If a robot's elbow overruns its software limit, a hardened steel pin in the fixed fork comes to the end of a curved groove in the moving link. Something must take the contact before steel meets aluminium.

- The pin is 14 mm in diameter and runs at a radius of 46 mm about the joint.
- Each groove end has a seat for this part: 15 mm wide, 11 mm deep, curved on the same radius. Its round end is centred 28° beyond the pin's centre at first contact.
- The pin covers the full depth of the seat.
- After a further 2.4 mm of travel the pin meets the groove's metal end.
- The drive can push with 178 N m, and this must leave no damage.
- The part must stay put in any attitude, and be replaceable after a hit at speed.
- Quantity: 3,000 a year.

The drive's push at the pin is 178 / 0.046 = 3.9 kN. Over a contact 12.1 mm wide and 11 mm deep that is 29 MPa. Rubber would squeeze through the 2.4 mm of travel at such a pressure. Acetal carries it well below its yield of about 65 MPa, and is still much softer than the pin.

The block follows the seat's curve and fills its 11 mm depth. Its front has a hollow of 14 mm diameter, so that the pin bears on a surface instead of a line. About 23 mm of material lies behind the pin. At a stiffness of 2.8 GPa it gives 29 / 2,800 × 23 = 0.2 mm, so the pin stays clear of the metal end.

It is 15.08 mm wide for a 15 mm seat. This light press holds it without a screw, and a damaged one can be pried out.

The shape is a plain outline of one depth, which is milled from acetal in one clamping.

The part in FreeCAD (millimetres):

```python
"""J3 buffer. The stop pin lies in its hollow when it stands on the x axis. It holds the drive's peak torque unharmed, and is crushed by a harder hit."""

import math

import FreeCAD as App
import Part
from FreeCAD import Vector

pcd = 92
pin = 14
seat = 11
buffer = 28
BUFFER_TIGHT = 0.08


def polar(r, angle):
    a = math.radians(angle)
    return Vector(r * math.cos(a), r * math.sin(a), 0)


def arc_slot(r, start, end, width, height):
    """A curved bar with round ends, raised from z = 0."""
    inner, outer, middle = r - width / 2, r + width / 2, (start + end) / 2
    end_tip = polar(r, end) + polar(width / 2, end + 90)
    start_tip = polar(r, start) + polar(width / 2, start - 90)
    outline = Part.Wire([
        Part.Arc(polar(outer, start), polar(outer, middle), polar(outer, end)).toShape(),
        Part.Arc(polar(outer, end), end_tip, polar(inner, end)).toShape(),
        Part.Arc(polar(inner, end), polar(inner, middle), polar(inner, start)).toShape(),
        Part.Arc(polar(inner, start), start_tip, polar(outer, start)).toShape(),
    ])
    return Part.Face(outline).extrude(Vector(0, 0, height))


r = pcd / 2
block = arc_slot(r, -10, buffer, pin + 1 + BUFFER_TIGHT, seat)
block = block.cut(Part.makeBox(2 * r, r, seat + 2, Vector(0, pin / 4 - r, -1)))
block = block.cut(Part.makeCylinder(pin / 2, seat + 2, Vector(r, 0, -1)))

result = block
Part.show(result)
```
